- Lid under a drone's motor pod. It carries the motor's speed controller and gets rid of its heat.
- Datum: motor axis, x along the arm.
- The pod's underside is a ring 70 mm across, open inside to 64 mm. Four lobes, 8 mm across, reach into the opening and carry M3 threads at (±17.5, ±25), 7.5 mm deep.
- The controller, 42 × 38 × 10 mm, is bonded to the inside face, centred.
- The controller passes about 15 A in loaded hover and 43 A at its peak, at 44 V.
- The outside face looks down, in the propeller's wash.
- Rain can enter the pod through the motor and must run out.
- The lid comes off for service with a hex key.
- 360 a year.

Heat decides this lid. The controller is bonded flat to the inside, so the cover is 6061 aluminium, which conducts well and is milled from plate. The inside is simply faced.

The disc is 70 mm across and 2 mm thick, flush with the pod. Six fins, 2 mm thick and 2.5 mm high, run along the arm on the outside. Their sides add about 1,750 mm² to a disc of 3,850 mm², or 45 %. The outermost fins end 21.2 mm from the centreline, which leaves about 1 mm to the screw heads. A boss 10 mm across stands 5 mm high in the middle.

Four 3.4 mm holes take the M3 screws. Two more, 27 mm to either side of the axis, lie beyond the controller's edge and drain the pod.

CAD program (build123d, mm):

```python
"""Pod cover, drawn upside down: the inside face lies at z = 0, and the fins point to +z."""

from math import sqrt
from build123d import *

CLEAR = {3: 3.4, 4: 4.5}
POD_R = 35
LOBE_AT = (17.5, 25)
COVER_T = 2
FIN_H = 2.5
FIN_T = 2
FIN_Y = (9.4, 14.8, 20.2)
COVER_BOSS = (10, 5)
DRAIN_Y = 27
Z = Vector(0, 0, 1)
STANDING = (Align.CENTER, Align.CENTER, Align.MIN)
SIDES = (-1, 1)


def post(points, along, d, height, mode=Mode.ADD):
    """Round bosses that start at the points."""
    with Locations(*[Plane(Vector(p), z_dir=along) for p in points]):
        Cylinder(d / 2, height, align=STANDING, mode=mode)


def hole(points, along, d, depth):
    post(points, along, d, depth, Mode.SUBTRACT)


def level(z):
    return Plane.XY.offset(z)


COVER_SCREWS = [Vector(i * LOBE_AT[0], j * LOBE_AT[1]) for i in SIDES for j in SIDES]
COVER_DRAINS = [Vector(0, j * DRAIN_Y) for j in SIDES]


def cover_fins():
    with BuildSketch() as fins:
        for y in FIN_Y:
            with Locations((0, y), (0, -y)):
                SlotOverall(2 * sqrt((POD_R - 2) ** 2 - y**2), FIN_T)
    return fins.sketch


with BuildPart() as part:
    Cylinder(POD_R, COVER_T, align=STANDING)
    extrude(level(COVER_T) * cover_fins(), FIN_H)
    post([(0, 0, COVER_T)], Z, *COVER_BOSS)
    hole(COVER_SCREWS + COVER_DRAINS, Z, CLEAR[3], COVER_T)

result = part.part
```
